Between a robot's lower body and its deck runs a low recessed waist with eight sides. This piece closes one of the two long sides. The datum is the middle of its outer face, at floor level.

- The waist's floor has M4 threads 95 mm either side of the middle, 14 mm in from the face.
- The deck's underside is 44 mm above the floor. It rests on posts, and the wall must not carry it.
- The next faces turn away by 45°, 187 mm either side of the middle; joints of about 4 mm are wanted. Their fixings also take up floor near the joints.
- A cable opening starts 47 mm in from the face.
- Visible, wiped daily; a hand may press the top edge with 20 N. 120 a year.

An angle of 2 mm 5052 does the job with one bend: a visible wall, and a foot that takes the screws. It is laser-cut and powder coated.

The wall is 370 mm long, which leaves 2 mm to the corner line at each end. It is 42 mm high, so 2 mm stay free under the deck and no weight comes onto it. If 20 N at the top edge work on only 40 mm of its length, the bend sees about 31 MPa.

The foot reaches 22 mm in, past the screws and well short of the cable opening. Its ends are cut back by 10 mm on a slant, because the neighbours' feet come in at 45° and would otherwise lie in the same place. The 4.5 mm holes let the wall shift a little, to even out the joints.

CAD program (CadQuery, mm):

```python
"""Side wall."""

import cadquery as cq


def row(x, y=0):
    return [(x, y), (-x, y)]


SKIRT_Z1 = 262
COVER_T = 2
SEAM = 2
RIM_GAP = 3
WAIST_L = 490
WAIST_CUT = 58
WAIST_Z1 = 312
FLOOR_T, WALL_FOOT, WALL_HOLE = 3, 22, 14
FLOOR_Z = SKIRT_Z1 + RIM_GAP
FLOOR_TOP = FLOOR_Z + FLOOR_T
SIDE_WALL = WAIST_L - 2 * (WAIST_CUT + SEAM)
WALL_SCREW = 95
CLEAR = {3: 3.4, 4: 4.5, 5: 5.5, 6: 6.6, 8: 9, 10: 10.5, 12: 12.5}

long = SIDE_WALL
screw = WALL_SCREW
height = WAIST_Z1 - FLOOR_TOP - COVER_T

# Section of bent sheet; the inside radius is the sheet thickness
wall = (
    cq.Workplane("YZ")
    .moveTo(0, height)
    .lineTo(0, 2 * COVER_T)
    .tangentArcPoint((2 * COVER_T, 0), relative=False)
    .lineTo(WALL_FOOT, 0)
    .lineTo(WALL_FOOT, COVER_T)
    .lineTo(2 * COVER_T, COVER_T)
    .tangentArcPoint((COVER_T, 2 * COVER_T), relative=False)
    .lineTo(COVER_T, height)
    .close()
    .extrude(long / 2, both=True)
)

corners = (
    cq.Workplane("XY")
    .polyline([(long / 2, 2 * COVER_T + 0.5), (long / 2, WALL_FOOT), (long / 2 - 10, WALL_FOOT)])
    .close()
    .extrude(COVER_T, both=True)
    .mirror("YZ", union=True)
)

holes = (
    cq.Workplane("XY")
    .pushPoints(row(screw, WALL_HOLE))
    .circle(CLEAR[4] / 2)
    .extrude(8, both=True)
)

result = wall.cut(corners).cut(holes)
```
